A desktop laser engraver has two parallel side members, which are both its frame and the track for its gantry. Sizes count from the member's long axis and the middle of its length.

- Wheels run above and below, their axles 20 mm from the axis. They are 23.9 mm in diameter and 10.2 mm wide, with a 5.9 mm crown and 45° flanks that must guide them sideways.
- A foot closes each end; the feet's inner end faces are 580 mm apart. An M5 × 16 screw comes through each 5 mm end wall on the axis, and another M5 fixing from the outer side, 11 mm from the end.
- A toothed belt, 6 mm wide and 1.4 mm thick, lies under the upper wheels and is clamped 280 mm either side of the middle.
- Three 1.2 mm wires need a path along the inner side.
- Load: 15 N at mid-span, with less than 0.2 mm of sag.
- Needed: 200 a year.

Wheels, belt, wires and fixings all want a groove along the full length, so I use a stock V-slot extrusion in 6063-T6, 20 mm square, sawn to 580 mm.

Each slot narrows at 45° from 9.8 to 6.2 mm, so both wheel flanks bear on its lips. The wheel's crown reaches to 8.05 mm from the axis and the slot's floor lies at 4.1 mm. That leaves almost 4 mm of depth for the belt. The other three slots are the same: the outer one takes the side nut, the inner one the wires.

The 4.2 mm core hole is tapped M5, 14 mm deep, at both ends; the end screw enters 11 mm.

The section's second moment is about 6,700 mm⁴. Sag is 15 × 580³ / (48 × 69,000 × 6,700) = 0.13 mm, within the limit.

The model, in build123d:

```python
"""Side rail."""

from functools import cache
from build123d import *

RAIL, RAIL_EDGE_R, RAIL_BORE = 20, 1.5, 4.2
SLOT_MOUTH, SLOT_THROAT, SLOT_ROOM = 9.8, 6.2, 11
SLOT_LIP, SLOT_FLOOR, SLOT_SHOULDER = 8.2, 4.1, 6.55
END_THREAD = 14  # M5
M5 = 5
FRAME_Y = 580
DOWN = (Align.CENTER, Align.CENTER, Align.MAX)


def both(points):
    """An outline that is symmetric about Y, from its right half."""
    return [*points, *((-x, y) for x, y in reversed(points) if x)]


@cache
def rail_section():
    slope = SLOT_SHOULDER - SLOT_FLOOR
    slot = both([(SLOT_MOUTH / 2, RAIL / 2), (SLOT_THROAT / 2, SLOT_LIP), (SLOT_ROOM / 2, SLOT_LIP), (SLOT_ROOM / 2, SLOT_SHOULDER), (SLOT_ROOM / 2 - slope, SLOT_FLOOR)])
    with BuildSketch() as section:
        RectangleRounded(RAIL, RAIL, RAIL_EDGE_R)
        with PolarLocations(0, 4):
            Polygon(*slot[::-1], align=None, mode=Mode.SUBTRACT)
        Circle(RAIL_BORE / 2, mode=Mode.SUBTRACT)
    return section.sketch


def rail(length, tapped):
    with BuildPart() as part:
        extrude(rail_section(), amount=length / 2, both=True)
        if tapped:
            with Locations(Pos(0, 0, length / 2), Pos(0, 0, -length / 2) * Rot(180, 0, 0)):
                Cylinder(M5 / 2, END_THREAD, align=DOWN, mode=Mode.SUBTRACT)
    return part.part


@cache
def make_side_rail():
    return rail(FRAME_Y, tapped=True)


result = make_side_rail()
```
